Three buttons have to be mounted at the bottom of a recess in a vehicle's side: emergency stop, reset and start.

- The recess is 172 × 78 mm inside, with fully round ends, and has a 1.5 mm steel wall. This part closes it.
- All buttons fit 22.3 mm panel holes to IEC 60947-5-1, with a keyway against turning. Nuts behind are 27 mm across flats.
- The stop button has a 40 mm head on a 44 mm collar. The other two are 28 mm across.
- The stop must be found and struck with a gloved hand without touching the others.
- Reset and start must not be pressed together by one finger.
- It is painted together with the recess.
- Make 200 a year.

What this part really decides is where the buttons go. The rest is a flat plate of 1.5 mm DC01, laser-cut with holes and keyways in one pass. Its outline, 175 × 81 mm, covers the wall's edge, so it can be welded round the outside.

- **Stop:** 47 mm from the middle, at the centre of one round end. That leaves 19 mm between head and wall all round the end for gloved fingers.
- **Reset:** in the middle. The gap to the stop's collar is 11 mm.
- **Start:** 42 mm to the other side, 14 mm clear of the reset. That is the button farthest from the stop.
- **Behind:** a 27 mm nut is 31 mm over its corners, so neighbouring nuts are at least 10 mm apart.
- **Keyways:** 3.2 mm wide, all on the same side of their holes, so the buttons stand alike.

CAD program (CadQuery, mm):

```python
"""Recess back."""

import cadquery as cq

SHELL_T = 1.5
RECESS_SIZE = (172, 78)
BUTTON_HOLE = 22.3
BUTTON_KEY = (3.2, 12.95)  # width and reach of the keyway that stops a switch from turning
BUTTON_U = (-47, 0, 42)  # stop, reset, start


def switch_holes(body, places):
    """Panel holes with the keyway of IEC 60947-5-1."""
    width, reach = BUTTON_KEY
    return (
        body.faces(">Z")
        .workplane()
        .pushPoints(places)
        .hole(BUTTON_HOLE)
        .pushPoints([(x, y + reach / 2) for x, y in places])
        .rect(width, reach)
        .cutBlind(-SHELL_T)
    )


back = (
    cq.Workplane("XY")
    .slot2D(RECESS_SIZE[0] + 2 * SHELL_T, RECESS_SIZE[1] + 2 * SHELL_T)
    .extrude(SHELL_T)
)
back = switch_holes(back, [(u, 0) for u in BUTTON_U])

result = back
```
